The drive of a laboratory centrifuge is lifted into the machine from below and must come out the same way. This part carries it and closes the opening. Origin: motor axis, on the underside of the chassis floor.
- Chassis opening: 224 mm across. Six M5 threads around it on a 124 mm radius, at 30° and every 60°.
- Three rubber mounts, 30 mm across with M8 threads in their lower ends, stand on it at 90 mm radius, at 60°, 180° and 300°.
- Load: motor and rotor, 9.4 kg, plus shake from uneven loading.
- The motor's fan, in a 120 mm cowl 13 mm above, draws room air from below.
- The bench is 20 mm below the chassis floor; nothing may touch it.
- Quantity: 1,500 a year.

A flat disc does this job, so there is nothing to bend: 3 mm DC01 sheet, laser-cut, tumbled and zinc plated.

The disc is 272 mm across. It overlaps the edge of the 224 mm opening by 24 mm all round, and the six 5.5 mm screw holes sit midway in that band. Three 9 mm holes take the M8 screws of the rubber mounts.

Under the fan are nine slots of 64 × 5 mm at 10 mm pitch, about 2,800 mm² of opening. They stay inside the ring of mounts, so each mount stands on uncut metal.

With 3 mm of plate and 4.4 mm high M8 screw heads, the lowest point is still 12.6 mm above the bench.

The model, in FreeCAD:

```python
"""Motor plate. z = 0 is its underside, 3 mm below the underside of the chassis floor."""

from math import cos, radians, sin
import FreeCAD as App
import Part
from FreeCAD import Vector


def polar(radius, angle):
    return Vector(radius * cos(radians(angle)), radius * sin(radians(angle)), 0)


def slot(length, width, y, height):
    r = width / 2
    x = length / 2 - r
    outline = Part.Wire([
        Part.LineSegment(Vector(-x, y - r, 0), Vector(x, y - r, 0)).toShape(),
        Part.Arc(Vector(x, y - r, 0), Vector(x + r, y, 0), Vector(x, y + r, 0)).toShape(),
        Part.LineSegment(Vector(x, y + r, 0), Vector(-x, y + r, 0)).toShape(),
        Part.Arc(Vector(-x, y + r, 0), Vector(-x - r, y, 0), Vector(-x, y - r, 0)).toShape(),
    ])
    return Part.Face(outline).extrude(Vector(0, 0, height))


PLATE = 3
VENT, VENT_PITCH = (64, 5), 10
MOUNTS = [polar(90, 60 + 120 * i) for i in range(3)]
MOTOR_PLATE_R = 136
HATCH_SCREWS = [polar(124, 30 + 60 * i) for i in range(6)]

plate = Part.makeCylinder(MOTOR_PLATE_R, PLATE)

# the motor's fan draws room air here
cuts = [slot(*VENT, VENT_PITCH * i, PLATE) for i in range(-4, 5)]
for d, places in ((9, MOUNTS), (5.5, HATCH_SCREWS)):
    cuts += [Part.makeCylinder(d / 2, PLATE, p) for p in places]

result = plate.cut(cuts)
Part.show(result)
```
